- Closes the round access opening under the base of a robotic massage arm, after the wiring has been plugged in through it.
- Datum: the centre of the base's mounting face, which stands on a cabinet top.
- The opening is 176 mm across. Round it lies a recess 199 mm across and 4 mm deep from the mounting face.
- Six M3 threads in the recess floor, on a 188 mm circle, 60 degrees apart.
- A foam gasket, 176 to 198 mm across, lies on that floor. Washers 0.5 mm thick at the screws set its fitted height.
- Nothing, screw heads included, may stand out past the mounting face.
- Carries only its own weight and the foam's push. Splash and dust must stay out (IP54).
- 300 a year.

The plate only has to stay flat against foam and keep out of the cabinet's way, so a plain disc will do. I cut it by laser from 5052-H32 sheet, which resists damp without paint.

It is 198 mm across, 0.5 mm clear all round in the recess, and covers the gasket's full width of 11 mm. The sheet is 3.04 mm thick. On the 0.5 mm washers its outer face lies at 3.54 mm, which leaves 0.46 mm to the cabinet top.

Raised heads would use up that gap, so the six 3.4 mm holes are countersunk to 6.72 mm for flat-headed M3 screws. The countersink goes 1.66 mm deep and leaves 1.38 mm of straight hole under it, so the head bears on a full cone and not on a knife edge. Drilling and countersinking are the only work after the laser.

The part in build123d (millimetres):

```python
"""Floor plate, drawn upside down: z = 0 is its gasket side, 3.5 mm above the base's mounting face, and z runs down toward the cabinet top."""

import math
from collections import namedtuple
from build123d import *

CLEARANCE = {2: 2.4, 2.5: 2.9, 3: 3.4, 4: 4.5, 5: 5.5, 6: 6.4, 8: 8.4}
SUNK_HEAD = 2.24  # ISO 10642, times the thread
FLOOR_PLATE = 198
FLOOR_SHEET = 3.04
FLOOR_SCREW_CIRCLE = 188
UP = (Align.CENTER, Align.CENTER, Align.MIN)
FLIP = Rot(180, 0, 0)
Holes = namedtuple("Holes", "places d depth tap tap_depth ream cbore sink", defaults=(0, 0, False, None, 0))


def polar(r, angle, z=0):
    return Vector(r * math.cos(math.radians(angle)), r * math.sin(math.radians(angle)), z)


def circle_of(pcd, count, z, start=0, down=False):
    return [Pos(polar(pcd / 2, start + k * 360 / count, z)) * (FLIP if down else Location()) for k in range(count)]


def clear(places, m, thickness, **more):
    return Holes(places, CLEARANCE[m], thickness, **more)


def bevelled(profile):
    """The corners (r, z) of a profile; a third number is a chamfer at that corner."""
    corners = []
    for before, here, after in zip([profile[-1], *profile], profile, [*profile[1:], profile[0]]):
        for other in (before, after) if len(here) > 2 else (None,):
            share = here[2] / math.dist(here[:2], other[:2]) if other else 0
            corners.append(tuple(a + share * (b - a) for a, b in zip(here[:2], other or here)))
    return corners


def section(profile):
    """The half section of a round piece, to be revolved about z."""
    return Face(Wire.make_polygon([(r, 0, z) for r, z in bevelled(profile)]))


def spun(profile):
    return Solid.revolve(section(profile), 360, Axis.Z)


def drill(holes):
    """Cuts the holes in the piece that is being built. A counterbore (diameter, height) stands on its place."""
    for h in holes:
        r = (h.tap or h.d) / 2
        mouth = [(0, h.cbore[1]), (h.cbore[0] / 2, h.cbore[1]), (h.cbore[0] / 2, 0), (r, 0)] if h.cbore else [(0, 0), (r, 0)]
        if h.sink:
            mouth = [(0, 1), (h.sink / 2 + 1, 1), (r, r - h.sink / 2)]
        foot = [(r, -h.depth), (0, -h.depth)]
        if 0 < h.tap_depth < h.depth:
            foot = [(r, -h.tap_depth), (h.d / 2, -h.tap_depth), (h.d / 2, -h.depth), (0, -h.depth - 0.3 * h.d)]
        with Locations(*h.places):
            add(spun(mouth + foot), mode=Mode.SUBTRACT)


def floor_plate_holes():
    return [clear(circle_of(FLOOR_SCREW_CIRCLE, 6, FLOOR_SHEET), 3, FLOOR_SHEET, sink=SUNK_HEAD * 3)]


with BuildPart() as plate:
    Cylinder(FLOOR_PLATE / 2, FLOOR_SHEET, align=UP)
    drill(floor_plate_holes())

result = plate.part
```
